- Cushions the small of a worker's back against a hard steel plate that a lifting aid presses on it.
- Datum: the middle of the plate's lower edge. The plate is 64 mm high, 125 mm wide at the bottom and 98 mm at the top. The middle of its upper edge is open, 72 mm wide and 13 mm deep, where a shelf folds away from the back.
- On the plate's inner face lie 1.5 mm webbing, round bars at both sides and at the lower edge, and a strip of hook tape, 80 x 38 mm and 1.5 mm thick, centred 31 mm up. Screw heads are flush.
- Pressure: up to about 910 N, spread over the pad. The lifting aid pulls the plate up the back with up to 1,040 N, or 1,600 N when the worker hangs on it with his load, and the strap that holds it from below turns 33 degrees in toward the body.
- The plate rides 50 mm up and down the back, over a shirt, at every lift.
- Must come off by hand for washing; sweat all day.
- 200 a year.

Open-cell foam faced with cloth suits this place: it cushions, lets sweat through, can be washed, and its looped face grips the hook tape without any sewn-on fastener. The other face is smooth and slides over the shirt as the plate rides up.

The pad follows the plate's full outline, 64 mm high and 98 to 125 mm wide, so that the steel edge, all but the tips of its corners, and the webbing on its bars lie behind cloth. That gives about 7,000 mm², of which some 6,100 mm² has steel behind it, and 910 N spread over that is 0.15 MPa. A smaller pad would raise the pressure and bare the edge.

It is 10 mm thick. The foam must be a firm grade that gives no more than half of this at 0.15 MPa: upholstery foam, which gives 40% at less than 0.01 MPa, would be pressed flat, and the worker would feel the plate. The tape is as thick as the webbing beside it, so the pad lies flat on both. The corners are rounded by 12 mm, so that no point digs in or curls up as the pad slides. A plain slab needs only one flat cut from the sheet.

CAD program (build123d, mm):

```python
"""Lumbar pad. Lies within the waist plate's outline, over its bars and their webbing; its smooth face rides up the back with the stroke.
The origin is 51 mm above the brief's datum, on the smooth face; y points up and z toward the plate."""

import math
from build123d import *

WAIST_PLATE = (110, 51, 13)
WAIST_SLOT_Y, EAR_LEAN = -18, 12
LUMBAR_T = 10
LUMBAR_CORNER = 12


def tan(angle):
    return math.tan(math.radians(angle))


def room(x=(-500, 500), y=(-500, 500), z=(-500, 500)):
    low, high = zip(*map(sorted, (x, y, z)))
    return Solid.make_box(*(b - a for a, b in zip(low, high)), Plane(low))


def shield(half, corner):
    """A symmetric outline from its right half, with round corners."""
    with BuildSketch() as outline:
        Polygon(*half[::-1], *[(-x, y) for x, y in half if x], align=None)
        fillet(outline.vertices(), corner)
    return outline.sketch


def k_factor(radius, thick):
    return 0.38 if radius <= thick else 0.43 if radius <= 3 * thick else 0.5


def allowance(angle, radius, thick):
    return math.radians(abs(angle)) * (radius + k_factor(radius, thick) * thick)


def folded(blank, thick, bends=()):
    """A flat blank with its bends (y, way, angle, radius, half width): what lies beyond y that way folds up."""
    with BuildPart() as sheet:
        extrude(blank, amount=thick, dir=(0, 0, 1))
        for y, way, angle, radius, half in bends:
            taken = way * allowance(angle, radius, thick)
            axis = Axis((0, y, thick + radius if angle > 0 else -radius), (math.copysign(1, way * angle), 0, 0))
            flange = Compound(sheet.part.intersect(room((-half, half), (y + taken, y + way * 400))).solids())
            root = sheet.part.intersect(room((-half, half), (y, y + taken))).faces().filter_by(Axis.Y).group_by(Axis.Y)[0 if way > 0 else -1]
            add(room((-half, half), (y, y + way * 400)), mode=Mode.SUBTRACT)
            revolve(root, axis, abs(angle))
            add(flange.translate((0, -taken, 0)).rotate(axis, abs(angle)))
    return sheet.part


def waist_edge(y):
    return WAIST_PLATE[0] / 2 + 0.5 - (y - WAIST_SLOT_Y) * tan(EAR_LEAN)


_, below, above = WAIST_PLATE

result = folded(shield([(waist_edge(y), y) for y in (above, -below)], LUMBAR_CORNER), LUMBAR_T)
```
